One dome closes each side of a toy's flywheel ball, holds a rotor bush and carries a removable wheel set. Z is the rotor axis, from the ball's mid-plane.

- Band: sphere radius 40, edge at z = 6.3, bore radius 38.06. Screw posts there at radius 34, at 85°, 205°, 325° (2.6 screws). At −X the band is notched to z = 0, 43.6 wide at the edge and 41.4 at the bottom, for you to fill round an 8.2 × 11.3 teardrop guide on z = 0, its head centred on y = 13 and its tail toward y = 0. The guide's flange, inside the band, reaches radius 37.75 and z = 4.5.
- Bush: 5 across, 3 long, outer end at z = 20.5.
- Flywheel: radius 29, rim z = 10.1 to 12.6, stud heads to 13.4, hub 5.8 across to 15.6. A 4.7 × 3.8 rod must reach the rim as a brake, clear of wheels beyond z = 22.4.
- Wheel set: 1.8 plate on z = 16.2 with a 13.2 hole and two unlike slots, 7.6 and 5.6 wide, reaching radius 8.9, which stand at 0° and 180° once it is locked. It locks by a quarter turn, clockwise seen from outside, against 650 N mm. Its latch is 4 wide, 0.8 deep and 2.4 long, and its end, at radius 17.5, 257°, faces anticlockwise. Its middle gear turns from z = 20.3 up, and over the bush from z = 21 up.

100,000 yearly.

The dome is seen and dropped, so it is ABS with a 1.6 mm wall, 2.6 mm at the edge that meets the band, moulded in a polished cavity with a straight pull.

A lip 1 mm thick enters the band and centres the dome. A tab fills the notch and closes round the rod guide. Three sunk bosses take the screws.

The top rises into a neck of 6.5 mm radius. Six crush ribs in it grip the bush, so the press hardly strains the wall, and the bush stands 0.3 mm proud to take the rotor's thrust. Outside are two lugs, 7 and 5 mm wide, which let the wheel set on one way only. They stand 0.2 mm above its plate. Windows under the lugs let the mould form their undersides without slides.

A small hole takes the latch, which sees 650 / 17.5 = 37 N. Two 5 mm openings in the shoulder, at 60° and 240°, lead the rod straight to the flywheel's rim.

The part in build123d (millimetres):

```python
"""Shell. A red dome on the band of the frame. Its tab closes round the eyelet, which guides the rack (the rod); its neck holds
the rotor bush and the inner carrier (the wheel set's plate)."""

import math
from build123d import *

DRAFT, FINE_DRAFT, SHUT_OFF = 1.0, 0.6, 4.0  # degrees: walls; teeth and fits; steel on steel
WALL, RIB, FILLET, LEAD_IN = 1.5, 1.2, 0.5, 0.4
PLAY = 0.2  # twice what a moulded size scatters
SHELL_R = 40
BAND_Z = 6.3
CREASE_Z, SHOULDER, FACE_EDGE, FACE_CROWN = 9.8, (36.4, 12.8), (33.5, 15.2), (26, 15.95)
CREASE_STEP, FACE_STEP, LAND_R, LAND_Z, SHELL_WALL = 0.3, 0.2, 18, 16.2, 1.6
TAB_TIP = 20.6
TAB_ROOT = 21.7
TAB_BORE_R = 37.9
LIP_R, LIP_T, LIP_Z = 37.93, 1, 5
SHELL_SCREW_R, SHELL_SCREW_ANGLES, SHELL_BOSS_D, SHELL_SINK_D = 34, (85, 205, 325), 7.5, 5.4  # behind the wheels
STOP_HOLE_W, STOP_HOLE_R, STOP_HOLE_ANGLES = 5, 33.2, (60, 240)
NECK_R, NECK_TOP, LUG_R, LUG_T = 6.5, 20.2, 8.6, 1.8
LUGS = ((90, 7), (270, 5))  # angle and width: unlike, so that the carrier goes on one way only
STOP_GAP = 0.1
TONGUE_W = 4
CATCH_R, CATCH_ANGLE, CATCH_L, CATCH_H = 17.5, 257, 1.6, 0.8
RACK_Y = 13
DROP = (4.1, 0, 1.4, -5.8)  # radius and place of the teardrop's head, and of its tail
EYELET_PLAY = 0.1
TUBE_END = 29.5
PLATE_T = 1.8
PLATE_TOP = LAND_Z + PLATE_T
SCREW_HOLE_D = 2.9
BUSH_D = 5
BUSH_L = 3
BUSH_TOP, BUSH_BOSS_R, JOURNAL_HOLE_D = NECK_TOP + 0.3, 3.85, 2.6  # it stands proud, and its end takes the thrust
BUSH_SEAT_D, CRUSH_D, CRUSH_RIB_D, CRUSH_RIBS = BUSH_D + 0.15, BUSH_D - 0.08, 1, 6  # ribs take the press, so the oiled ABS round them is hardly strained
BUSH_FOOT = BUSH_TOP - BUSH_L
FLY_WEB_Z = 8.6
FLY_Z = FLY_WEB_Z + WALL
FLY_T = 2.5
RACK_T = 3.8


def polar(radius, angle):
    return radius * math.cos(math.radians(angle)), radius * math.sin(math.radians(angle))


def lean(height, draft=DRAFT):
    """How far a drafted wall leans over its height."""
    return abs(height) * math.tan(math.radians(draft))


def on_ball(z, radius=SHELL_R):
    return math.sqrt(radius ** 2 - z ** 2), z


LUG_Z = PLATE_TOP + PLAY
STOP_HOLE_Z = FLY_Z + FLY_T / 2 - RACK_T / 2 - PLAY
CATCH_PLANE = Plane.XZ.rotated((0, 0, CATCH_ANGLE + 90)).offset(CATCH_R)  # through the latch's end, X the way it points


def section(*points, plane=Plane.XZ):
    """A closed outline. Two numbers are a corner, and a third rounds it; four are an arc through the first pair to the second."""
    with BuildSketch(plane) as outline:
        with BuildLine():
            here = points[0]
            for point in (*points[1:], points[0]):
                there = point[2:] if len(point) == 4 else point[:2]
                if len(point) == 4:
                    ThreePointArc(here, point[:2], there)
                elif math.dist(here, there) > 1e-6:
                    Line(here, there)
                here = there
        make_face()
        for x, y, radius in (point for point in points if len(point) == 3):
            fillet(outline.vertices().sort_by_distance((x, y, 0))[0], radius)
    return outline.sketch


def upright(angle):
    """The plane through the Z axis at that angle."""
    return Plane.XZ.rotated((0, 0, angle))


def peg(diameter, root, tip, draft=DRAFT):
    """A drafted post, or the pin that cores a hole: widest at its root."""
    return Solid.make_cone(diameter / 2, diameter / 2 - lean(tip - root, draft), abs(tip - root),
                           Plane((0, 0, root), x_dir=(1, 0, 0), z_dir=(0, 0, tip - root)))


def crush_rib(diameter, root, tip):
    """A round rib with a lead-in at its tip, to stand mostly sunk in a bore's wall."""
    knee = tip - math.copysign(LEAD_IN, tip - root)
    return Solid.revolve(section((0, root), (diameter / 2, root), (diameter / 2, knee), (diameter / 4, tip), (0, tip)).face(), 360, Axis.Z)


def blade(root_width, root, tip_width, tip, plane, middle=0):
    """Section of a tapered strip, seen from its end."""
    return section((middle - root_width / 2, root), (middle + root_width / 2, root),
                   (middle + tip_width / 2, tip), (middle - tip_width / 2, tip), plane=plane)


def teardrop(drop, x, y=0, grow=0):
    """The eyelet's outline across the rack's axis, tail toward -Y."""
    head_r, head_y, tail_r, tail_y = drop
    side = math.degrees(math.acos((head_r - tail_r) / (head_y - tail_y)))

    def at(radius, centre, angle):
        along, across = polar(radius + grow, angle)
        return y + centre - along, across

    return section(at(head_r, head_y, side), (*at(head_r, head_y, 180), *at(head_r, head_y, -side)), at(tail_r, tail_y, -side),
                   (*at(tail_r, tail_y, 0), *at(tail_r, tail_y, side)), plane=Plane.YZ.offset(x))


def tab_outline(gap=0):
    """The red tab, seen along the rack."""
    return blade(2 * (TAB_ROOT + gap), BAND_Z, 2 * (TAB_TIP + gap), 0, Plane.YZ)


def lug_windows():
    """The steel that comes up through a shell's face to form the undersides of the neck's lugs."""
    foot = LAND_Z - SHELL_WALL - 0.1
    spread = lean(LUG_Z - foot, SHUT_OFF)
    with BuildPart() as windows:
        revolve(section((NECK_R - 0.25, foot), (LUG_R + 0.2 + spread, foot), (LUG_R + 0.2, LUG_Z), (NECK_R - 0.15, LUG_Z)), Axis.Z)
        with BuildPart(mode=Mode.INTERSECT):
            for angle, width in LUGS:
                extrude(blade(width + 0.3 + 2 * spread, foot, width + 0.3, LUG_Z, upright(angle + 90)), 2 * LUG_R)
    return windows.part


def under_skin():
    """Section of the shell's room, out to the middle of its wall."""
    half = SHELL_WALL / 2
    return section((0, BAND_Z), (SHELL_R - SHELL_WALL, BAND_Z), (SHELL_R - SHELL_WALL - half, CREASE_Z), (SHOULDER[0] - 0.5, SHOULDER[1] - 0.5),
                   (FACE_EDGE[0] - 0.4, FACE_EDGE[1] - half - 0.2), (FACE_CROWN[0], FACE_CROWN[1] - half), (LAND_R, LAND_Z - half), (0, LAND_Z - half))


def stop_holes():
    """The steel that comes down through a shell's shoulder and leaves a way in along the radius."""
    with BuildPart() as holes:
        with BuildSketch(Plane.XY.offset(STOP_HOLE_Z)):
            for angle in STOP_HOLE_ANGLES:
                with PolarLocations(STOP_HOLE_R, 1, angle):
                    RectangleRounded(SHELL_R + 2 - STOP_HOLE_R, STOP_HOLE_W, 1, align=(Align.MIN, Align.CENTER))
        extrude(amount=LAND_Z - STOP_HOLE_Z, taper=-SHUT_OFF)
    return holes.part


inside_z, lip_in = LAND_Z - SHELL_WALL, LIP_R - LIP_T
seat_r, boss_foot, neck_roof = BUSH_SEAT_D / 2, BUSH_FOOT - RIB, NECK_TOP - WALL
screws = [polar(SHELL_SCREW_R, angle) for angle in SHELL_SCREW_ANGLES]
with BuildPart() as shell:
    revolve(section(on_ball(BAND_Z), (*on_ball(BAND_Z + 1), *on_ball(CREASE_Z)), (on_ball(CREASE_Z)[0] - CREASE_STEP, CREASE_Z),
                    (*SHOULDER, FACE_EDGE[0], FACE_EDGE[1] - FACE_STEP), FACE_EDGE, (*FACE_CROWN, LAND_R, LAND_Z),
                    # the neck, with the seat for the bush
                    (NECK_R, LAND_Z), (NECK_R - 0.05, NECK_TOP - 0.3), (NECK_R - 0.35, NECK_TOP), (seat_r + 0.3, NECK_TOP),
                    (seat_r, NECK_TOP - 0.3), (seat_r, BUSH_FOOT), (JOURNAL_HOLE_D / 2, BUSH_FOOT), (JOURNAL_HOLE_D / 2, boss_foot + LEAD_IN),
                    (JOURNAL_HOLE_D / 2 + LEAD_IN, boss_foot), (BUSH_BOSS_R, boss_foot),
                    (BUSH_BOSS_R + 0.05, neck_roof, 0.4), (NECK_R - WALL - 0.07, neck_roof, 0.4), (NECK_R - WALL, inside_z, FILLET),
                    (LAND_R, inside_z), (FACE_CROWN[0], FACE_CROWN[1] - SHELL_WALL, FACE_EDGE[0] - 0.6, FACE_EDGE[1] - WALL),
                    (SHOULDER[0] - 1.2, SHOULDER[1] - 1.1, lip_in - 0.08, CREASE_Z - 0.6), (lip_in, LIP_Z), (LIP_R - 0.2, LIP_Z),
                    (LIP_R, LIP_Z + 0.3), (LIP_R, BAND_Z)), Axis.Z)
    # crush ribs grip the bush
    with PolarLocations((CRUSH_D + CRUSH_RIB_D) / 2, CRUSH_RIBS):
        add(crush_rib(CRUSH_RIB_D, BUSH_FOOT, NECK_TOP - 0.2))
    with BuildPart():
        revolve(section((TAB_BORE_R, 0), (SHELL_R, 0), (*on_ball(BAND_Z / 2), *on_ball(BAND_Z)), (lip_in + 0.3, BAND_Z),
                        (lip_in + 0.3, LIP_Z), (TAB_BORE_R - lean(LIP_Z), LIP_Z)), Axis.Z)
        extrude(tab_outline(), -SHELL_R, mode=Mode.INTERSECT)
        extrude(teardrop(DROP, -TUBE_END, RACK_Y, EYELET_PLAY), SHELL_R, dir=(-1, 0, 0), mode=Mode.SUBTRACT)
    # three sunk screw bosses, which seat on those of the frame
    with BuildPart():
        with Locations(*screws):
            add(peg(SHELL_BOSS_D + 0.1, LAND_Z, BAND_Z, FINE_DRAFT))
        revolve(under_skin(), Axis.Z, mode=Mode.INTERSECT)
    with Locations(*screws):
        add(peg(SHELL_SINK_D + 2 * lean(LAND_Z - BAND_Z - WALL, FINE_DRAFT), LAND_Z, BAND_Z + WALL, FINE_DRAFT), mode=Mode.SUBTRACT)
        Cylinder(SCREW_HOLE_D / 2, 2 * LAND_Z, mode=Mode.SUBTRACT)
    # lugs of the quarter-turn lock, and the hole for its latch
    with BuildPart():
        revolve(section((NECK_R - 0.5, LUG_Z), (LUG_R, LUG_Z), (LUG_R, LUG_Z + LUG_T - 0.4), (LUG_R - 0.4, LUG_Z + LUG_T), (NECK_R - 0.5, LUG_Z + LUG_T)), Axis.Z)
        with BuildPart(mode=Mode.INTERSECT):
            for angle, width in LUGS:
                extrude(blade(width, LAND_Z, width, NECK_TOP, upright(angle + 90)), 2 * LUG_R)
    add(lug_windows(), mode=Mode.SUBTRACT)
    back, front = -CATCH_L - CATCH_H - STOP_GAP, STOP_GAP
    extrude(section((back, LAND_Z + 1), (front, LAND_Z + 1), (front, inside_z - 1), (back, inside_z - 1), plane=CATCH_PLANE),
            TONGUE_W / 2 + PLAY, both=True, mode=Mode.SUBTRACT)
    add(stop_holes(), mode=Mode.SUBTRACT)

result = shell.part
```
